- At each end of a sliding table, something has to wipe a steel dust band clean and hold it on its seat.
- The band is 14.6 wide, in a recess 15.4 wide. Its top is the datum for heights.
- The part sits between the table's end face and a moulded end cover 6 thick, which can be pocketed from the table's side to hold it.
- The table's end has an open channel 15.4 wide, from below the part to well above it.
- The end cover's underside is 1.5 above the band.
- The table runs both ways at up to 1 m/s, in dust, swarf and traces of grease, at 5 to 60 °C.
- 12,000 a year, two per table.

Grease and a moving steel edge point to nitrile rubber, moulded to shape.

It is a T, 3 mm thick. The blade is 14.2 mm wide, 0.2 less than the band on each side, which keeps it off the band's edges while the band lies in the middle of its recess. The band can shift 0.4 mm to either side, though, and then the lip overhangs one edge by 0.2 mm. That edge runs along the travel, so it won't snag the lip, but a sharp one would score it: the band must be ordered with deburred edges. The ears above are 18.4 mm across. The channel behind is only 15.4 wide, so each ear overlaps the table's end face by 1.5 mm, and the part is trapped once the end cover is screwed on.

The lip reaches 0.3 mm below the band's top face when free. That bite wipes the band and presses it onto its seat. A full 3 mm of rubber would press too hard and drag, so the back is cut away on a slope until the lip is 0.8 mm thick at its edge. The lip stands on the outer side, where the dirt arrives, and the slope behind it leaves it room to bend.

CAD program (FreeCAD, mm):

```python
"""End scraper 25. Its lip wipes the band and holds it down.

x runs across, y outward from the table's end face, and z up from the cylinder's mounting face: the band's top is at z = 36.45.
"""

import FreeCAD as App
import Part
from FreeCAD import Vector

seat_z = 36.3  # the dust band lies here
band_w = 14.6
scraper_ears = (18.4, 39.4, 42.4)  # width, underside, top
BAND_T = 0.15
SCRAPER_BITE = 0.3
SCRAPER_T = 3


def both_sides(half):
    return [*half, *((-x, z) for x, z in reversed(half) if x)]


def outline(points):
    return Part.Face(Part.makePolygon([*points, points[0]]))


def scraper_outline(foot):
    width, under, top = scraper_ears
    blade = band_w / 2 - 0.2
    return both_sides([(blade, foot), (blade, under), (width / 2, under), (width / 2, top)])


foot, (_, under, top) = seat_z + BAND_T - SCRAPER_BITE, scraper_ears
scraper = outline([Vector(x, 0, z) for x, z in scraper_outline(foot)]).extrude(Vector(0, SCRAPER_T, 0))
relief = outline([Vector(-band_w, y, z) for y, z in [(0, foot), (SCRAPER_T - 0.8, foot), (0, under - 0.3)]])
scraper = scraper.cut(relief.extrude(Vector(2 * band_w, 0, 0)))

result = scraper.removeSplitter()
Part.show(result)
```
